A rocking frame hangs on a 30 mm shaft that turns in two bearings. This part keeps the frame from sliding along the shaft.

- One sits outside each bearing, between the bearing insert's end face and a frame plate. The gap is 18 mm, and each bearing can be shifted 1.5 mm either way along the shaft before its bolts are tightened.
- The insert projects 7 mm from its housing and turns with the shaft. The housing's opening is 44.6 mm across and must not be touched.
- The shaft measures 29.95 mm and is slid through after this part is in place.
- End thrust is up to 2 kN, with slow rocking of 15° each way.
- Needed: 720 a year, for dry indoor use.

Everything it touches turns together, so a plain steel ring does the job and needs no bearing surface of its own. It is turned from C45 tube and blackened.

The length is the full 18 mm gap. The bearings are moved inward to let the rings in, then out against them and bolted down, so that the frame has no end play. The 30.2 mm bore leaves 0.25 mm of play on the shaft, enough to slide it through by hand while the ring stays nearly central.

I make the outside 40 mm. That keeps the ring inside the housing's 44.6 mm opening and leaves a wall of 4.9 mm. The chamfered end face is the smaller one, with 492 mm², so 2 kN presses with only 4.1 MPa. Squareness of the ends matters more than strength. One end of the bore has a 0.5 mm chamfer to lead the shaft in.

The model, in OpenSCAD:

```openscad
// Roll spacer.

$fn = 96;

LEAD_IN = 1;
ROLL_SHAFT = 30;
ROLL_SPACER = 18;
ROLL_SPACER_D = 40;
ROLL_SPACER_BORE = ROLL_SHAFT + 0.2;

bore = ROLL_SPACER_BORE / 2;
outer = ROLL_SPACER_D / 2;
edge = LEAD_IN / 2;

rotate_extrude()
    polygon([
        [bore, 0],
        [outer, 0],
        [outer, ROLL_SPACER],
        [bore + edge, ROLL_SPACER],
        [bore, ROLL_SPACER - edge]
    ]);
```
